- Front of a toy spider's head: frames four eyes and guides mist out of a round mouth.
- Axes in mm: x from mid-plane, y rearward, z up. Head centre: y −55, z 31.5.
- Head window, half outline x/z: 0/62.3, 2/62.3, 3.8/66.9, 9.5/66.9, 13.4/70, 23.5/75, 30.8/72.6, 35.2/68, 34.2/64.5, 33.4/60.6, 36.3/58, 39/53, 37.4/45.8, 28/37.8, 25.6/37.4; open below.
- Seat behind: sphere of radius 46.3, edged by a flat at y −74 (−66.5 above z 66.5). Two 2.5 holes at x ±6.8, z 43.5.
- Tub below z 35: radius 49.8 about x 0, y −55.
- Oval lenses from behind: x ±21.7, z 65, 12.6 x 7.8, slant 20°; x ±23.9, z 47.2, 16.6 x 9.2, slant 28°.
- Two LED boards: one 2.3 tapping screw each at x ±21, z 55, seat y −76.
- Mist spout: 12.4 diameter, z 28.5, ends at y −107.2; drips must fall clear.
- Indoor handling, damp. 100,000 a year.

Everything here faces forward, so I mould the face in ABS and draw it along the mouth's axis; eyes, mouth and pegs then need no side slides.

The back follows the 46.3 mm seat with 0.05 mm for glue. Two pegs enter the head's holes and place the face while the glue sets.

The eyes sit in four pods that rise to a radius of 53.2 mm from a ground at 47.9, so deep creases separate them without paint. Solid pods would sink as they cool, so they are hollowed to walls of about 1.5 mm. Two posts inside carry the LED boards.

The mouth has a 15.4 mm bore, wider than the 12.4 mm spout, and begins 2.2 mm in front of it, so the parts needn't line up exactly. Below the spout the chin is open over 14.8 mm, and drips fall out there instead of collecting.

The model, in CadQuery:

```python
"""Face."""

import math
from functools import cache
from itertools import combinations
import cadquery as cq

WALL = 1.8
DRAFT = 1.0
GLUE = 0.05
PEG_D = 2.4
PILOT_D = 1.84
BOSS_D = 4.8
SEAM_Z = 35.0
HEAD_Y = -55.0
HEAD_Z = 31.5
SEAT_R = 46.3
FACE_BACK_Y = -66.5
SEAT_BACK = [(FACE_BACK_Y, 90), (FACE_BACK_Y, 66.5), (-74, 59), (-74, 20), (0, 20), (0, 90)]
CREASE_R = 47.9
POD_FOOT_R = 50.2
POD_R = 53.2
BEZEL_R = 53.5
NOSE_R = 52.2
FACE_WALL = 1.5
BEAK = [(0, 62.3), (2, 62.3), (3.8, 66.9)]
FACE = [*BEAK, (9.5, 66.9), (13.4, 70), (23.5, 75), (30.8, 72.6), (35.2, 68), (34.2, 64.5), (33.4, 60.6), (36.3, 58), (39, 53), (37.4, 45.8), (28, 37.8), (25.6, 37.4), (25.6, 35.2), (0, 35.2)]
PODS = [[(14.8, 58.8), (21, 58.7), (33.8, 60.8), (35.8, 68), (23.4, 76), (12.8, 70.6), (12.4, 64.4)], [(13.2, 38.4), (28.2, 37.2), (38.2, 45.4), (39.8, 53.2), (32.6, 59), (21.4, 56.4), (13.4, 49.8)]]
EYES = [((21.7, 65), 6.3, 3.9, 20), ((23.9, 47.2), 8.3, 4.6, 28)]  # centre, half length, half height, slant
GEMS = [[(24.4, -75.8, 76), (24.6, -82.2, 72.2), (28.4, -80.6, 71.8), (30.4, -75.2, 72.8), (32, -82, 67.4), (34.2, -77, 67.6), (30.6, -66.8, 72.4), (35, -66.8, 68)],
        [(29.8, -90, 59.6), (29.2, -95.2, 56.4), (34.2, -92.6, 55.8), (35.8, -87.4, 58.2), (35.4, -93, 50.8), (38.6, -88, 52.6), (36, -81, 58), (38.8, -81.5, 53.4)]]
NOSE = [(0, 35.2), (11.6, 35.2), (11.6, 48), (10.6, 65.6), (3, 62), (0, 62)]
NOSE_PANELS = [[(5, 48.5), (11.2, 46.3), (10.3, 64.6), (5, 61.6)], [(5.8, 40.5), (11.2, 38), (11.2, 45.3), (5.5, 47.4)]]
NOSE_BRIDGE, BRIDGE_R = [(0, 61), (10, 63), (13.6, 66), (13.6, 72), (0, 72)], 50.4
GEM_RELIEF = (-0.2, 3.5, -1)  # blunts the fin between the hollows of the lower pod and its stud
POD_LIP, POD_LIP_R = [(11, 35.2), (25.6, 35.2), (25.6, 36.8), (11, 36.8)], 51.4
NOSE_PEAK = [(0, 37), (5, 37), [(4.6, 45)], (1.2, 53.5), (0, 53.5)]
STUD_Z, STUD_D = 43.0, 6.4
NOZZLE_Z, NOZZLE_Y, NOZZLE_D, NOZZLE_BORE, SNOUT_D, SNOUT_Y = 28.5, -115.0, 20.4, 15.4, 25.0, -111.0
CHIN = [(0, 11.5), (7, 11.5), (10.5, 15), (12, 27), (0, 27)]
FACE_PEG_AT = (6.8, 43.5)
EYE_BOARD_AT = (21, 55)
EYE_BOARD_Y = -76.0
TUB_R = 49.8
SPOUT_D = 12.4
SPOUT_END = 107.2
TOP, FRONT, SIDE = cq.Plane.named("XY"), cq.Plane.named("XZ"), cq.Plane.named("YZ")


def tan(angle):
    return math.tan(math.radians(angle))


def flip(outline):
    """The mirror image of an outline about x = 0."""
    return [flip(p) if isinstance(p, list) else (-p[0], p[1]) for p in reversed(outline)]


def whole(half):
    """A symmetric outline from its half, which starts and ends on x = 0."""
    full = half + flip(half)[1:-1]
    level = lambda k: not isinstance(full[k], list) and full[k][0] == 0 and not isinstance(full[k - 1], list) and full[k - 1][1] == full[k][1]
    return [p for k, p in enumerate(full) if not level(k)]


def inward(outline, inset=0.0):
    """The points of an outline moved inward by inset, each with a mark if an arc runs through it."""
    marked = [(cq.Vector(*q), isinstance(p, list)) for p in outline for q in (p if isinstance(p, list) else [p])]
    count = len(marked)
    chords = [marked[(k + 1) % count][0] - p for k, (p, _) in enumerate(marked)]
    hand = math.copysign(1, sum(p.cross(chord).z for (p, _), chord in zip(marked, chords)))
    tangent = lambda k: (chords[k - 1] * (1 / chords[k - 1].Length ** 2) + chords[k] * (1 / chords[k].Length ** 2)).normalized()
    moved = []
    for k, (p, curved) in enumerate(marked):
        sides = []
        for chord, j in ((chords[k - 1].normalized(), k - 1), (chords[k].normalized(), (k + 1) % count)):
            heading = tangent(k) if curved else chord * (2 * tangent(j).dot(chord)) - tangent(j) if marked[j][1] else chord
            sides.append(cq.Vector(0, 0, hand).cross(heading))
        m, n = sides
        moved.append((p + (m + n) * (inset / (1 + m.dot(n))), curved))
    return moved


def contour(outline, z=0.0, inset=0.0, at=TOP):
    """The closed wire of an outline at height z, moved inward by inset."""
    points = [(at.toWorldCoords(p + cq.Vector(0, 0, z)), curved) for p, curved in inward(outline, inset)]
    edges, run = [], [points[0][0]]
    for p, curved in points[1:] + points[:1]:
        run.append(p)
        if not curved:
            edges.append(cq.Edge.makeLine(*run) if len(run) == 2 else cq.Edge.makeThreePointArc(*run))
            run = [p]
    return cq.Wire.assembleEdges(edges)


def pad(outline, levels, at=TOP):
    """An outline lofted through levels (height, inset): draft, chamfers and steps."""
    return cq.Solid.makeLoft([contour(outline, z, inset, at) for z, inset in levels], True)


def prism(outline, z0, z1, draft=DRAFT, at=TOP, inset=0.0):
    """An outline drawn from z0 to z1, narrowing on its way by the draft."""
    if not draft:
        return cq.Solid.extrudeLinear(contour(outline, z0, inset, at), [], at.zDir * (z1 - z0))
    return pad(outline, [(z0, inset), (z1, inset + abs(z1 - z0) * tan(draft))], at)


def oblong(x0, x1, y0, y1):
    return [(x0, y0), (x1, y0), (x1, y1), (x0, y1)]


def turned(profile, centre=(0, 0), at=TOP):
    """A profile (radius, height) revolved about the normal of at, through centre."""
    solid = cq.Solid.revolve(contour(profile, at=FRONT), [], 360.0, cq.Vector(0, 0, 0), cq.Vector(0, 0, 1))
    return solid.moved(cq.Location(at) * cq.Location(cq.Vector(*centre, 0)))


def post(centre, d, z0, z1, draft=0.7, at=TOP):
    """A round boss or core pin, d across at z0."""
    return turned([(0, z0), (d / 2, z0), (d / 2 - abs(z1 - z0) * tan(draft), z1), (0, z1)], centre, at)


def oval(centre, a, b, slant, levels, at=TOP):
    """An ellipse lofted through levels (height, inset)."""
    wires = [
        cq.Wire.makeEllipse(a - inset, b - inset, at.toWorldCoords(cq.Vector(*centre, z)), at.zDir, at.xDir, rotation_angle=slant)
        for z, inset in levels
    ]
    return cq.Solid.makeLoft(wires, True)


def polygon(corners):
    return cq.Face.makeFromWires(cq.Wire.makePolygon(corners, close=True))


def closed(faces):
    return cq.Solid.makeSolid(cq.Shell.makeShell(faces)).fix()


def bounded(planes):
    """The convex solid behind planes (outward normal, distance from the origin)."""
    faces = []
    for n, d in planes:
        flat = cq.Plane(n * d, normal=n)
        corners = [flat.toWorldCoords(p) for p in oblong(-400, 400, -400, 400)]
        for m, e in planes:
            if m is not n:
                cut = []
                for p, q in zip(corners, corners[1:] + corners[:1]):
                    s, t = m.dot(p) - e, m.dot(q) - e
                    if s <= 1e-9:
                        cut.append(p)
                    if min(s, t) < -1e-9 and max(s, t) > 1e-9:
                        cut.append(p + (q - p) * (s / (s - t)))
                corners = cut
        corners = [p for p, q in zip(corners, corners[1:] + corners[:1]) if (p - q).Length > 1e-6]
        if len(corners) > 2:
            faces.append(polygon(corners))
    return closed(faces)


def hull(corners, grow=0.0):
    """The faceted body stretched over these corners."""
    corners, planes = [cq.Vector(*p) for p in corners], []
    for a, b, c in combinations(corners, 3):
        for n in ((b - a).cross(c - a), (c - a).cross(b - a)):
            if n.Length > 1e-6 and all(n.dot(p - a) < 1e-6 for p in corners) and all((n.normalized() - m).Length > 1e-6 for m, _ in planes):
                planes.append((n.normalized(), n.normalized().dot(a)))
    return bounded([(n, d + grow) for n, d in planes])


def cushion(sides):
    """The smooth faces over a ring of sides, each a grid of control points."""
    sections = []
    for v in (k / 8 for k in range(9)):
        edges = [cq.Edge.makeBezier([a * (1 - v) ** 2 + b * (2 * v * (1 - v)) + c * v ** 2 for a, b, c in ribs]) for ribs in sides]
        sections.append(cq.Wire.assembleEdges(edges))
    return [f for f in cq.Solid.makeLoft(sections).Faces() if f.geomType() != "PLANE"]


def other(shape):
    """The same shape on the other side of the spider."""
    return shape.mirror("YZ")


def pair(*shapes):
    return [s for shape in shapes for s in (shape, other(shape))]


def group(*shapes):
    """Several shapes on one workplane."""
    return cq.Workplane("XY").newObject(list(shapes))


def across(y, z):
    """A plane whose normal is a cross axis at y, z; seams of revolved faces lie underneath."""
    return cq.Plane((0, y, z), xDir=(0, 0, -1), normal=(1, 0, 0))


@cache
def dome(r):
    return turned([(0, -r), [(r, 0)], (0, r)], at=across(HEAD_Y, HEAD_Z))


def face_field(inset=0.0):
    """The face's outline drawn forward, narrowing on its way."""
    return prism(whole(FACE), -FACE_BACK_Y - 4, 115, 0.6, FRONT, inset)


def face_seat(grow=0.0):
    """What lies behind the face."""
    return dome(SEAT_R + grow).fuse(prism(SEAT_BACK, -60, 60, 0, SIDE, -grow))


def on_sphere(x, z, r):
    """The point of the face at radius r that lies at x, z seen from the front."""
    return cq.Vector(x, HEAD_Y - math.sqrt(max(r * r - x * x - (z - HEAD_Z) ** 2, 25)), z)


@cache
def pod(k, grow=0.0):
    """An eye's pod: walls that rise out of the creases, and a cushion that rounds over to the eye."""
    centre = cq.Vector(*EYES[k][0])
    top = on_sphere(centre.x, centre.y, POD_R + grow)
    crown = (top - cq.Vector(0, HEAD_Y, HEAD_Z)).normalized()
    outline = [p for p, _ in inward(PODS[k], -grow)]

    def rib(p):
        foot, shoulder, rim, back = (centre + (p - centre) * share for share in (1, 0.94, 0.36, 1.05))
        level = cq.Vector(rim.x, top.y, rim.y)
        level = level - cq.Vector(0, (crown.dot(level - top) + 0.3) / crown.y, 0)
        return [cq.Vector(back.x, HEAD_Y, back.y), on_sphere(foot.x, foot.y, POD_FOOT_R + grow), on_sphere(shoulder.x, shoulder.y, POD_R + grow + 0.6), level]

    walls, sides = [], []
    for p, q in zip(outline, outline[1:] + outline[:1]):
        ribs = [rib(p), [m * 2 - (a + b) * 0.5 for a, m, b in zip(rib(p), rib((p + q) * 0.5), rib(q))], rib(q)]
        back, foot = (cq.Edge.makeBezier([r[j] for r in ribs]) for j in (0, 1))
        walls.append(cq.Face.makeRuledSurface(back, foot))
        sides.append(list(zip(*(r[1:] for r in ribs))))
    # each side's grid is turned so that its rows run from the foot to the rim
    sides = [[tuple(row[j] for row in side) for j in range(3)] for side in sides]
    return closed(walls + cushion(sides) + [polygon([rib(p)[end] for p in outline]) for end in (0, -1)])


@cache
def gem(k, grow=0.0):
    """The faceted stud at an eye's outer corner, drawn back into the head with draft."""
    x, z = (sum(p[i] for p in GEMS[k]) / len(GEMS[k]) for i in (0, 2))
    return hull(GEMS[k] + [(x + 1.08 * (u - x), HEAD_Y - 5, z + 1.08 * (w - z)) for u, _, w in GEMS[k]], grow)


def on_face(outline, r, draft=0.7, inset=0.0):
    """A raised field of the face, out to radius r."""
    return prism(outline, -FACE_BACK_Y, 115, draft, FRONT, inset - 0.2).intersect(dome(r))


def eye(k, grow, r, draft=1.2):
    centre, a, b, slant = EYES[k]
    return oval(centre, a + grow, b + grow, slant, [(70, -20 * tan(draft)), (115, 25 * tan(draft))], FRONT).intersect(dome(r))


def face_rooms():
    """The hollows behind the snout, the chin and the stud."""
    r = SNOUT_D / 2 - WALL
    snout = turned([(0, 95), (r + 0.1, 95), (r - 0.2, 108.6), (NOZZLE_BORE / 2 + 0.6, 109.4), (0, 109.4)], (0, NOZZLE_Z), FRONT)
    drain = prism(oblong(-SPOUT_D / 2 - 1.2, SPOUT_D / 2 + 1.2, CHIN[0][1] - 2, CHIN[2][1]), 99, SPOUT_END + 0.5, DRAFT, FRONT)  # passes the spout, and lets its drips fall clear
    return [snout, drain, prism(whole(CHIN), 99, 108.3, DRAFT, FRONT, 1.6), post((0, STUD_Z), STUD_D - 3, 101, 108.4, DRAFT, FRONT)]


def face_hollows(wall=FACE_WALL):
    """The hollows behind the pods, the studs and the nose."""
    studs = [gem(0, -wall)], [gem(1, -wall), gem(1, -wall).moved(cq.Location(cq.Vector(*GEM_RELIEF)))]
    lobes = [pod(k, -wall).fuse(*studs[k]).intersect(face_field(wall)) for k in (0, 1)]
    return [*pair(*lobes), on_face(whole(NOSE), NOSE_R - wall, inset=wall)]


nozzle = (0, NOZZLE_Z)
board_posts = pair(post(EYE_BOARD_AT, BOSS_D - 0.2, -EYE_BOARD_Y, 110, -0.6, FRONT))
stud = turned([(0, 104), (STUD_D / 2, 104), (STUD_D / 2 - 0.1, 108.8), [(STUD_D / 3.5, 110)], (0.4, 110.4), (0, 110.4)], (0, STUD_Z), FRONT)
snout = turned([(0, 96), (SNOUT_D / 2 + 0.4, 96), (SNOUT_D / 2, -SNOUT_Y - 2), [(SNOUT_D / 2 - 0.6, -SNOUT_Y - 0.6)], (NOZZLE_D / 2, -SNOUT_Y), (NOZZLE_D / 2 - 0.1, -NOZZLE_Y - 0.7), (NOZZLE_D / 2 - 0.8, -NOZZLE_Y), (0, -NOZZLE_Y)], nozzle, FRONT)
chin = pad(whole(CHIN), [(100, 0), (108.6, 0.2), (110, 1.4)], FRONT)
seam = prism([(-0.8, -110.4), (0.8, -110.4), (0, -109.6)], CHIN[0][1], NOZZLE_Z - SNOUT_D / 2 - 0.2, 0)  # seam on the chin

# Four pods with their studs stand out of a sunk ground, which shows in the creases between them
face = (
    cq.Workplane(obj=dome(CREASE_R))
    .union(group(*pair(*(pod(k).fuse(gem(k), eye(k, 1.2, BEZEL_R)) for k in (0, 1)))))
    .union(group(on_face(whole(NOSE), NOSE_R), on_face(whole(NOSE_BRIDGE), BRIDGE_R), *pair(on_face(POD_LIP, POD_LIP_R))))
    .union(group(on_face(whole(NOSE_PEAK), NOSE_R + 2.2), *pair(*(on_face(o, NOSE_R + 0.9) for o in NOSE_PANELS))))
    .intersect(group(face_field()))
    .union(group(stud))
    .union(group(snout))
    .union(group(chin))
    .cut(group(seam))
    .cut(group(face_seat(GLUE), post((0, HEAD_Y), 2 * TUB_R + 0.4, 5, SEAM_Z + 0.1, 0)))
    .cut(group(*(hollow.cut(*board_posts) for hollow in face_hollows())))
    .cut(group(*face_rooms(), post(nozzle, NOZZLE_BORE, 109.4, 116, -DRAFT, FRONT)))
    .cut(group(*pair(*(eye(k, GLUE, 60) for k in (0, 1)))))
)

# Pegs, and the posts of the eye boards
pegs = pair(post(FACE_PEG_AT, PEG_D - 0.1, 96.5, 110, -0.6, FRONT).intersect(dome(NOSE_R - 0.8)))
face = face.union(group(*pegs, *(p.intersect(dome(CREASE_R - 0.8)) for p in board_posts)))
face = face.cut(group(*pair(post(EYE_BOARD_AT, PILOT_D, -EYE_BOARD_Y, -EYE_BOARD_Y + 11, 0.55, FRONT))))

result = face
```
